Heavy patients get the widest thigh cuffs on a walking machine. Each cuff hangs in a stiff bow that reaches round the back of the leg. Design that bow; 160 a year.

Datum: midway between the two rivets that carry the cuff.
- Rivets: 4 mm, one on each side. The plates under them reach 117.5 out from the datum.
- Cuff: 70 high, its back 131 behind the datum and rounded to a radius of about 112. It must be free to tilt on the rivets.
- Clamp behind: flat face 24 wide, 139 behind the datum, with two M4 threads 10 above and below the middle.
- Load: 430 N forward at each rivet. This is a 150 N m spasm at the hip, taken by this cuff alone, 175 mm from the hip.
- The front stays open for the leg.
- Handled daily, wiped with disinfectant.

The front must stay open, so both ends are cantilevers from the clamp and bending decides the material.

I use a strip 36 mm high and 5 mm thick. At the screw holes 27 mm of its height remains, and 430 N × 120 mm = 52 N m gives about 460 MPa. That is beyond 6061-T6 but inside the roughly 500 MPa of 7075-T6. The margin is thin, about 1.1, and that peak has to be tested.

Hard 7075 does not like tight bends. I cut the strip flat and bend it to 108 mm inside radius, over twenty times its thickness. The same curve follows the cuff. A short flat of about 19 mm remains at the back for the clamp.

Between clamp and cuff there are 8 mm. The strip takes 5 and leaves 3 for the screw heads and a little tilt. The ends run 10 mm past the rivets.

The strip is handled daily, and its four end corners stand beside the thigh. Left square and sharp, they could cut a hand or the leg. So the corners have a radius of 8 mm, and the long edges and ends a chamfer of 0.3 mm. That takes less than 1% off the strength at the screw holes. Bare 7075 also pits under disinfectant, so I have the strip anodised once it is bent and drilled. The anodised layer is brittle and helps cracks to start, so the peak has to be tested on an anodised strip.

The model, in build123d:

```python
"""Large hoop."""

import math
from build123d import *

CLOTH_T = 2
CUFFS = {"Large": (114, 158), "Thigh": (91, 135), "Calf": (66, 110), "Ankle": (50, 110)}
CUFF_FLAT = 15
HOOP_H = 36
HOOP_T = 5
END_R = 8  # on the end corners, which stand beside the thigh
EDGE_BREAK = 0.3  # on the edges that a hand meets
X, Y, Z = Vector(1, 0, 0), Vector(0, 1, 0), Vector(0, 0, 1)
ADD, CUT, ON_BASE = Mode.ADD, Mode.SUBTRACT, (Align.CENTER, Align.CENTER, Align.MIN)


def frame(at, z=Z, x=None):
    return Location(Plane(Vector(at), x_dir=x, z_dir=z))


def route(corners, radii, closed=False):
    """A wire through the corners, each rounded to its radius."""
    corners, spans = [Vector(c) for c in corners], []
    for k, (b, r) in enumerate(zip(corners, radii)):
        if not r:
            spans.append([b])
            continue
        u, v = (corners[k - 1] - b).normalized(), (corners[(k + 1) % len(corners)] - b).normalized()
        half = math.acos(u.dot(v)) / 2
        spans.append([b + u * r / math.tan(half), b + (u + v).normalized() * (r / math.sin(half) - r), b + v * r / math.tan(half)])
    edges = []
    for span, following in zip(spans, spans[1:] + [spans[0] if closed else spans[-1]]):
        if len(span) == 3:
            edges.append(Edge.make_three_point_arc(*span))
        if (following[0] - span[-1]).length > 1e-5:
            edges.append(Edge.make_line(span[-1], following[0]))
    return Wire(edges)


def outline(*corners):
    """A sketch from corners (u, v) or (u, v, radius)."""
    return Face(route([c[:2] for c in corners], [c[2] if len(c) > 2 else 0 for c in corners], True))


def across(size, middle=0):
    return middle - size / 2, middle + size / 2


def folded(t, *corners):
    """The section of a sheet: corners of its middle line, each bend with its inside radius."""
    line = [Vector(c[:2]) for c in corners]
    ways = [(b - a).normalized() for a, b in zip(line, line[1:])]
    faces = {1: [], -1: []}
    for c, p, u, v in zip(corners, line, ways[:1] + ways, ways + ways[-1:]):
        for s, face in faces.items():
            q = p + Z.cross(u + v) * (s * t / 2 / (1 + u.dot(v)))
            face.append((q.X, q.Y, c[2] + t * (s * u.cross(v).Z < 0) if len(c) > 2 else 0))
    return outline(*faces[1], *faces[-1][::-1])


def prism(sketch, axis, span, mode=ADD):
    """Extrudes a sketch along "X" (drawn in y, z), "Y" (x, z) or "Z" (x, y)."""
    plane, way = {"X": (Plane.YZ, X), "Y": (Plane.XZ, Y), "Z": (Plane.XY, Z)}[axis]
    return extrude(Pos(way * min(span)) * (plane * sketch), abs(span[1] - span[0]), dir=way, mode=mode)


def pegs(d, length, way, *starts, mode=ADD):
    with Locations(*[frame(p, way) for p in starts]):
        Cylinder(d / 2, length, align=ON_BASE, mode=mode)


def holes(d, depth, way, *mouths):
    pegs(d, depth, way, *mouths, mode=CUT)


def hoop_back(size):
    return CUFFS[size][0] + CLOTH_T + CUFF_FLAT + 3 + HOOP_T


def hoop_section(size):
    w, d = CUFFS[size][0] + CLOTH_T + 1.5 + HOOP_T / 2, hoop_back(size) - HOOP_T / 2
    return HOOP_T, (w, -10), (w, d, w - 12), (-w, d, w - 12), (-w, -10)


size = "Large"

with BuildPart() as strip:
    prism(folded(*hoop_section(size)), "Z", across(HOOP_H))
    fillet(strip.edges().filter_by(Axis.X).group_by(Axis.Y)[0], END_R)
    # All edges round the inner and outer face; those as long as the strip is thick or high only join smooth faces
    chamfer([edge for edge in strip.edges() if min(abs(edge.length - t) for t in (HOOP_T, HOOP_H)) > 0.01], EDGE_BREAK)
    holes(4.1, 300, X, (-150, 0, 0))
    holes(4.5, 150, Y, (0, 0, -10), (0, 0, 10))

result = strip.part
```
